Two drive motors stand between the robot's floor and a 3 mm tray above them, and their chains pull the tray lengthwise. This bracket ties one edge of the tray to the hull's side wall; there is one on each side. Take the wall's inner face and the tray's underside as datums. The tray has two 5.5 mm holes, 28 mm in from the wall and 22 mm apart lengthwise, and its edge ends 21 mm from the wall. The 5 mm wall has two 5.5 mm holes, 10 mm above the tray's underside and 16 mm apart. A chain runs below, its top 12.5 mm under the tray. Each bracket takes up to 1.0 kN, always towards the rear. Screws can be driven only from above the tray and from outside the hull. 120 a year.

The pull runs along the hull, across the bracket's width, so I want a stiff angle and not a bent strip. It is milled from 6061 bar, 40 mm wide, with one leg under the tray and one up the wall.

The lower leg is 9 mm thick, which leaves about 3.5 mm above the chain. The upright leg is 10 mm thick and stands in the gap between the tray's edge and the wall. With 1.0 kN at the tray's screws, 18 mm from the upright, the lower leg bends at 18,000 / 2,400 mm³ = 7.5 MPa. Stiffness sets the section, and strength is no concern.

Both legs are tapped M5 right through, since no one can hold a nut behind them: the tray's screws come from above and the wall's from outside. The thread is as long as the leg is thick, nearly two diameters. The holes lie evenly about the middle of the width, so left and right brackets are the same piece.

The model, in OpenSCAD:

```openscad
// Tray bracket. x runs along the hull from the bracket's middle, y outward from the hull's middle, z up from the ground.
//
// The wall's inner face lies at y = 131, the tray's underside at z = 160.

$fn = 96;

hull_y = 136;
side_t = 5;
inner_y = hull_y - side_t;
tray_z = 160;
tie_side_screws = [[-8, 170], [8, 170]];   // x, z
tie_tray_screws = [[-11, 103], [11, 103]]; // x, y

length = 40;
wall_t = 10;
plate_t = 9;
screw_d = 5;
eps = 0.01;

module profile() {
    polygon([
        [94, tray_z - plate_t],
        [inner_y, tray_z - plate_t],
        [inner_y, 178],
        [inner_y - wall_t, 178],
        [inner_y - wall_t, tray_z],
        [94, tray_z]
    ]);
}

difference() {
    rotate([90, 0, 90])
        linear_extrude(length, center = true)
            profile();

    // screws into the hull's side
    for (p = tie_side_screws)
        translate([p[0], inner_y + eps, p[1]])
            rotate([90, 0, 0])
                cylinder(d = screw_d, h = wall_t + 2 * eps);

    // screws into the tray
    for (p = tie_tray_screws)
        translate([p[0], p[1], tray_z - plate_t - eps])
            cylinder(d = screw_d, h = plate_t + 2 * eps);
}
```
